A contactor's magnet core floats on two of these, which soften the blow when the armature lands.

- Each lies across the floor of a flat pocket, its ends in two notches 6.4 mm wide that measure 41.4 mm from end to end.
- The core's back is 3.6 mm above the pocket's floor and covers the middle 36 mm of its length.
- At rest each must press the core forward with about 160 N, so that it doesn't rattle.
- In the blow the core should go back about 1 mm. It must not go 1.3 mm, or the armature strikes the coil.
- It sits next to a warm coil for years and is not replaced.
- 60,000 a year.

This is a strip of rubber in a rectangular pocket, so I cut it from sheet with a steel-rule die; a moulding tool would add nothing to an even thickness.

The strip is 6 x 41 mm, 0.2 mm clear of the notches a side, with 2 mm corners. It is 4 mm thick in a 3.6 mm space, a squeeze of 10%. The core bears on 6 x 36 = 216 mm², so 160 N is 0.74 MPa, a light load that rubber can hold for years. A further 1 mm in the blow brings the squeeze to 1.4 mm, or 35%, where it stiffens quickly and should stop the core short of 1.3 mm. That has to be tested with the chosen sheet.

I choose HNBR because it keeps its spring in lasting warmth better than plain nitrile rubber.

The model, in build123d:

```python
"""Cushion."""

from build123d import *

DRAFT = 0.5
CUSHION = (6, 41, 4)
CUSHION_R = 2
MIDDLE = [(0, 0)]


def pad(size, places, start, end, radius=0, plane=Plane.XY, draft=DRAFT, mode=Mode.ADD):
    """Rectangles (w, h) or circles (d), sketched at start and extruded to end; they narrow by the draft."""
    with BuildSketch() as outline:
        if not isinstance(size, tuple):
            Circle(size / 2)
        elif radius:
            RectangleRounded(*size, radius)
        else:
            Rectangle(*size)
    feature = extrude(outline.sketch, abs(end - start), taper=draft, mode=Mode.PRIVATE)
    way = Rot(0 if end > start else 180, 0, 0)
    add([plane.location * Pos(u, v, start) * way * feature for u, v in places], mode=mode)


with BuildPart() as cushion:
    pad(CUSHION[:2], MIDDLE, 0, CUSHION[2], CUSHION_R, draft=0)

result = cushion.part
```
